The last gear of a robot's wrist tilt turns the tool head through ±115° with up to 45 Nm, running in oil inside the wrist's cheek. Measured along the tilt axis from the wrist centre, an 11-tooth, module 1.5 bevel pinion cut for a ratio of 50:11 crosses at right angles at 32 mm; the wheel seats on a 44 mm trunnion face at 39 mm with an 11.98 mm spigot, and is held by four M4 screws at 60°, 120°, 240° and 300° and two 4 mm dowels at 90° and 270°, all on a 32 mm circle. The room is 78 mm across and closed by a cover at 51 mm, recessed to 55 mm within 42 mm, and 1,500 wheels are made a year.

With 50 teeth of module 1.5 the wheel is 75.4 mm across its tips and clears the 78 mm room by 1.3 mm all round. The face is 8 mm long.

Its front is dished to 54 mm, so the trunnion's end sits inside the ring of teeth. The web behind is 10 mm thick and ends at 49 mm, 2 mm short of the cover; the screw heads stand in the cover's recess.

A 12 mm bore centres the wheel. The dowels can carry the whole torque: 45 / 0.032 = 1,400 N on each, or 112 MPa in shear. Two M4 threads at 0° and 180° take jacking screws, since a doweled wheel deep in a cheek can't be gripped.

The blank is turned from case-hardening steel, drilled, tapped and toothed, then hardened. The bore and the dowel holes are left undersize until then, and a paste keeps the carbon out of them and out of the threads. Hardening can shift them by a few hundredths of a millimetre, more than the spigot and the dowels allow, so they are bored and reamed to size afterwards, true to the teeth. The teeth are lapped with their own pinion, which evens out the distortion.

CAD program (CadQuery, mm):

```python
"""Tilt wheel."""

import math
import cadquery as cq

CLEARANCE = {3: 3.4, 4: 4.5, 5: 5.5, 6: 6.6, 8: 9, 10: 11, 16: 18.5}
LEAD_IN = 0.5
PRESSURE_ANGLE = 20


def polar(r, angle, centre=(0, 0)):
    return centre[0] + r * math.cos(math.radians(angle)), centre[1] + r * math.sin(math.radians(angle))


def bolt_circle(d, count, first=0, centre=(0, 0)):
    return [polar(d / 2, first + 360 * k / count, centre) for k in range(count)]


CHEEK_FLOOR = 36
GEAR_MODULE, CENTRE_GEAR_TEETH, SIDE_GEAR_TEETH = 1, 18, 46
SIDE_OFFSET = GEAR_MODULE * (CENTRE_GEAR_TEETH + SIDE_GEAR_TEETH) / 2  # level of the bevel gears' apex
BEVEL_MODULE, BEVEL_TEETH, BEVEL_MATE, BEVEL_FACE, BEVEL_SHIFT = 1.5, 50, 11, 8, -0.15
BEVEL_ADDENDUM, BEVEL_DEDENDUM, BEVEL_BACKLASH = 0.8, 1, 0.03  # stub teeth, in modules; the backlash is each gear's
BEVEL_CONE = math.atan2(BEVEL_TEETH, BEVEL_MATE)
BEVEL_SLANT = BEVEL_MODULE * math.hypot(BEVEL_TEETH, BEVEL_MATE) / 2
HUB_BORE = 12
TRUNNION_OUT = CHEEK_FLOOR + 3
CROWN_BACK = 49
CROWN_DISH = 54
TRUNNION_CIRCLE = 32
TILT_WHEEL_BOLTS = [polar(TRUNNION_CIRCLE / 2, a) for a in (60, 120, 240, 300)]
TILT_WHEEL_PINS = bolt_circle(TRUNNION_CIRCLE, 2, 90)


def bevel_point(height, toe=False):
    """(radius, level from the apex) of a point height modules above the pitch cone, at the heel or toe."""
    part, h = 1 - toe * BEVEL_FACE / BEVEL_SLANT, height * BEVEL_MODULE
    return (
        part * (BEVEL_SLANT * math.sin(BEVEL_CONE) + h * math.cos(BEVEL_CONE)),
        part * (BEVEL_SLANT * math.cos(BEVEL_CONE) - h * math.sin(BEVEL_CONE)),
    )


def tooth_half_angle(module, teeth, shift, backlash, r):
    """Half the angle, in degrees, that an involute tooth fills at radius r."""
    alpha = math.radians(PRESSURE_ANGLE)
    there = math.acos(min(1, module * teeth / 2 * math.cos(alpha) / r))
    return math.degrees((math.pi / 2 + 2 * shift * math.tan(alpha) - backlash) / teeth + math.tan(alpha) - alpha - math.tan(there) + there)


def bevel_gap():
    """One flank of the gap that is centred on +x, at the heel, from root to tip: points (x, y, z) from the apex."""
    teeth = BEVEL_TEETH / math.cos(BEVEL_CONE)  # of the equivalent spur gear
    pitch, points = BEVEL_MODULE * teeth / 2, []
    for height in (-BEVEL_DEDENDUM, -0.4, 0, 0.4, BEVEL_ADDENDUM + 0.2):
        r = pitch + BEVEL_MODULE * (height + BEVEL_SHIFT)
        up, across = polar(r, 180 / teeth - tooth_half_angle(BEVEL_MODULE, teeth, BEVEL_SHIFT, BEVEL_BACKLASH, r))
        x, z = bevel_point((up - pitch) / BEVEL_MODULE)
        points.append(cq.Vector(x, across, z))
    return points


def bevel_spaces():
    """The gaps between straight bevel teeth; one tooth is centred on +x."""
    flank = bevel_gap()
    beyond = flank[-1] * 1.3 - flank[0] * 0.3
    rim = [*flank, cq.Vector(beyond.x, 0, beyond.z), *(cq.Vector(p.x, -p.y, p.z) for p in flank[::-1])]
    # where a gap starts and ends, as parts of the way from the apex to the heel
    span = (1 - (BEVEL_FACE + 3) / BEVEL_SLANT, 1 + 2.5 / BEVEL_SLANT)
    space = cq.Solid.makeLoft([cq.Wire.makePolygon([p * part for p in rim], close=True) for part in span], True)
    spaces = [
        space.moved(cq.Location((0, 0, SIDE_OFFSET), (0, 0, 1), (180 + 360 * k) / BEVEL_TEETH))
        for k in range(BEVEL_TEETH)
    ]
    return cq.Workplane(obj=cq.Compound.makeCompound(spaces))


toe_r, toe_z = bevel_point(BEVEL_ADDENDUM + BEVEL_SHIFT, toe=True)
heel_r, heel_z = bevel_point(BEVEL_ADDENDUM + BEVEL_SHIFT)

wheel = (
    cq.Workplane("XZ")
    .polyline([
        (toe_r, SIDE_OFFSET + toe_z),
        (heel_r, SIDE_OFFSET + heel_z),
        (heel_r, CROWN_BACK),
        (HUB_BORE / 2 + LEAD_IN, CROWN_BACK),
        (HUB_BORE / 2, CROWN_BACK - LEAD_IN),
        (HUB_BORE / 2, TRUNNION_OUT + LEAD_IN),
        (HUB_BORE / 2 + LEAD_IN, TRUNNION_OUT),
        (CROWN_DISH / 2, TRUNNION_OUT),
        (CROWN_DISH / 2, SIDE_OFFSET + toe_z),
    ])
    .close()
    .revolve(360, (0, 0, 0), (0, 1, 0))
)

# holes from the floor of the dish through to the back
dish_floor = cq.Workplane(cq.Plane(origin=(0, 0, TRUNNION_OUT), xDir=(1, 0, 0), normal=(0, 0, -1)))
wheel = (
    wheel.copyWorkplane(dish_floor)
    .pushPoints(TILT_WHEEL_BOLTS)
    .hole(CLEARANCE[4])
    .pushPoints(TILT_WHEEL_PINS)
    .cskHole(4, 4 + 2 * LEAD_IN, 90)
    .pushPoints(bolt_circle(TRUNNION_CIRCLE, 2))
    .hole(4)  # the threads are for jacking screws
)

result = wheel.cut(bevel_spaces())
```
